The door of an indoor panel board locks with a quarter-turn cam. I need the fixed piece on the cabinet that holds the cam and draws the door in over the last few millimetres.

Take heights from the lock's spindle and depths forward from the front face of the cabinet's rim. The rim's edge turns back 15 as a flat lip of 1.5 mm steel, square to the door, with its face 42 to the right of the spindle.

The cam's arm is 2 thick and reaches 56. It swings up from hanging to horizontal, crosses the lip's plane about 40 below the spindle, and ends between 15 below and 5 above it. With the door shut, the arm lies 2.2 to 4.2 forward. As the lock starts to turn, the door may stand 3 further out. The door's skin is 18.7 forward.

Loaded by hand only; 1,000 a year.

The lip already stands square to the door, so a flat plate on it needs no bend. It is 1.5 mm DC01 like the lip, laser cut, welded on and powder coated with the cabinet.

The plate is 110 long and 29 wide: 15 lies on the lip, and 14 stands forward, 4.7 short of the door's skin.

Its slot is 90 long and starts level with the rim. The lower half is 7.5 wide, so the arm still enters with the door 3 out. An 8 degree ramp then narrows the slot by 2.5, and the rising arm pulls the door in. The upper part is 5 wide and leaves about 0.8 in front of the locked arm.

I set the plate's middle 28 below the spindle. The arm then enters some 10 below the ramp, and the slot ends 12 above the locked arm.

CAD program (CadQuery, mm):

```python
"""Keeper. Stands on the right return lip. The cam enters the wide lower half of its slot, and a ramp draws the door toward the rim.

x runs forward from the lip's back edge, 15 behind the rim's front face; y runs up from 28 below the spindle; z = 0 lies on the lip's face.
"""

from math import radians, tan
import cadquery as cq

SHEET = 1.5
RETURN = 15
KEEPER_LENGTH, KEEPER_WIDTH, KEEPER_CORNER = 110, 29, 6
KEEPER_SLOT, KEEPER_SLOT_CORNER = (90, 5), 1
KEEPER_LEAD, KEEPER_RAMP = 2.5, 8  # lead-in that draws the door shut, and its slope in degrees


def run(rise, angle):
    """Level length of a ramp."""
    return rise / tan(radians(angle))


(length, width), floor = KEEPER_SLOT, RETURN
locked, entry = floor + width, floor + width + KEEPER_LEAD

slot = (
    cq.Workplane("XY")
    .polyline([
        (floor, -length / 2), (entry, -length / 2), (entry, 0), (locked, run(KEEPER_LEAD, KEEPER_RAMP)),
        (locked, length / 2), (floor, length / 2),
    ])
    .close()
    .extrude(SHEET)
    .edges("|Z")
    .fillet(KEEPER_SLOT_CORNER)
)

keeper = (
    cq.Workplane("XY")
    .box(KEEPER_WIDTH, KEEPER_LENGTH, SHEET, centered=(False, True, False))
    .edges("|Z and >X")
    .fillet(KEEPER_CORNER)
    .cut(slot)
)

result = keeper
```
